- Scrubbing surface of one half of a pool robot's brush; it loosens dirt and sweeps it to an inlet behind.
- Datum: brush axis, 43 mm above the pool floor.
- Length 124 mm. Two halves run in line on the left and right, 11 mm apart.
- Cores inside: 49.4 mm in diameter at both ends, growing to 50.6 mm at mid length. Two keys at 180°, 2.4 mm wide, reach a radius of 26.0 mm at mid length.
- Hull arch over the brush: 47 mm from the axis. The lower edge of the body's front wall comes nearer: its inner corner is 43.7 mm from the axis.
- Speed up to 110 rpm, both ways. Jammed, it sees 1.33 N·m.
- It must not scratch liner or tile, and must leave no unswept strip within its length.
- Chlorine, salt, sun. It wears, so it must come off its cores.
- 100,000 a year.

TPE is soft enough for a liner and can be moulded in one piece with its fins. A closed sleeve needs no seam or fastener: its bore, 48.4 mm at mid length, is stretched over the cores, and two grooves take their keys.

Seventeen rows of fins stand 20° apart, 2.4 mm thick, and reach a radius of 43 mm as moulded: at the mat's ends, just down to the floor. At mid length the cores push the bore out by 1.1 mm, so the fins there reach about 44 mm, bend on the floor and clear the arch by 3 mm. But they rub on the body's front edge by about 0.3 mm. That edge must get a chamfer of 1.5 mm inside, which puts it 44.7 mm from the axis and clears the fins by 0.7 mm. The eighteenth place has five ribbed tabs on a thicker band.

Two gaps of 8 mm split each row into three fins that bend separately. If the gaps stood in line they would leave two bare strips. Each row shifts them by 2.5 mm, 40 mm in all, so other rows sweep what one misses.

The fins point outward all round, so the mould opens with six radial slides. Each draws three rows; the outer two stand 20° off its way, and their soft fins bend as it draws. With four slides the outermost fins would stand 40° off, an undercut of 10 mm. The same piece fits left and right.

The part in FreeCAD (millimetres):

```python
"""Brush mat. Rows of fins, parted by two helical gaps, and a row of tabs on a lap. It is drawn free: the cores stretch it, and their keys drive it. It is drawn upright: the brush axis is z, and one end lies at z = 0."""

import math
import FreeCAD as App
import Part
from FreeCAD import Vector

BRUSH_D = 86
BRUSH_LENGTH = 124
CORE_D = 50
MAT = 2.5
FINS, FIN_PITCH, FIN, FIN_GAP, FIN_GAPS, FIN_STAGGER = 17, 20, 2.4, 8, (21.5, 63), 2.5
TABS, TAB_PITCH, TAB, TAB_TIP, MAT_LAP = 5, 26, (11, 6, 40), 7, (12, 1.5)  # tab: width, cross rib, radius; lap: its angle to one side of the tabs (to the other it runs to the next row of fins), thickness
MAT_STRETCH = 0.8  # at mid length the bore's radius is so much under CORE_D / 2, and 1.1 under the cores, which swell there
CORE_KEY = (2.4, 0.9)

ORIGIN, UP = Vector(0, 0, 0), Vector(0, 0, 1)


def tan(degrees):
    return math.tan(math.radians(degrees))


def whole(half):
    """An outline from its half on the + side."""
    return [*half, *((x, -y) for x, y in reversed(half))]


def flat(corners, z=0):
    """A face through corners (x, y) at height z."""
    points = [Vector(x, y, z) for x, y in corners]
    return Part.Face(Part.makePolygon(points + points[:1]))


def side(corners, y=0):
    """A face through corners (x, z) at y."""
    points = [Vector(x, y, z) for x, z in corners]
    return Part.Face(Part.makePolygon(points + points[:1]))


def sector(profile, start, end):
    """A profile (radius, z) turned from one angle to another."""
    return side(profile).revolve(ORIGIN, UP, end - start).rotated(ORIGIN, UP, start)


def spaced(count, pitch, middle=0):
    return [middle + pitch * (k - (count - 1) / 2) for k in range(count)]


(lap, flap), (width, rib, top), (key, high), half = MAT_LAP, TAB, CORE_KEY, BRUSH_LENGTH / 2
waist, outer, tip = CORE_D / 2 - MAT_STRETCH, CORE_D / 2 + MAT, BRUSH_D / 2
mouth, root, neck = waist + half * tan(0.5), outer - 0.5, outer + flap - 0.2


def fin(z0, z1):
    """A fin along +x from z0 to z1, with its tip rounded."""
    corners = [(root, -FIN / 2), (tip, -FIN / 2 + 0.15), (tip, FIN / 2 - 0.15), (root, FIN / 2)]
    blade = flat(corners, z0).extrude(Vector(0, 0, z1 - z0))
    edges = [e for e in blade.Edges if e.CenterOfMass.x > tip - 0.01 and abs(e.CenterOfMass.y) > FIN / 4]
    return blade.makeFillet(0.6, edges)


plate = side(whole([(neck, width / 2), (neck + 1, width / 2), (top, TAB_TIP / 2)]), -FIN / 2).extrude(Vector(0, FIN, 0))
cross = flat(whole([(neck, rib / 2), (neck + 2, rib / 2), (top - 1, FIN / 2)]), -1).extrude(Vector(0, 0, 2))
tab = plate.fuse(cross).removeSplitter()

mat = sector([(mouth, 0), (outer, 0), (outer, BRUSH_LENGTH), (mouth, BRUSH_LENGTH), (waist, half)], 0, 360)
parts = [sector([(root, 0), (outer + flap, 0), (outer + flap, BRUSH_LENGTH), (root, BRUSH_LENGTH)], 270 - lap, 270 + FIN_PITCH)]
parts += [tab.translated(Vector(0, 0, z)).rotated(ORIGIN, UP, 270) for z in spaced(TABS, TAB_PITCH, half)]
for k in range(FINS):
    first, second = (g + k * FIN_STAGGER for g in FIN_GAPS)
    spans = ((0, first - FIN_GAP / 2), (first + FIN_GAP / 2, second - FIN_GAP / 2), (second + FIN_GAP / 2, BRUSH_LENGTH))
    parts += [fin(*span).rotated(ORIGIN, UP, 270 - FIN_PITCH * (k + 1)) for span in spans]
mat = mat.multiFuse(parts).removeSplitter()

keyway = Part.makeBox(CORE_D / 2 + high + 0.2 - (waist - 1), key + 0.2, BRUSH_LENGTH, Vector(waist - 1, -key / 2 - 0.1, 0))
for angle in (0, 180):
    mat = mat.cut(keyway.rotated(ORIGIN, UP, angle))

result = mat.removeSplitter()
Part.show(result)
```
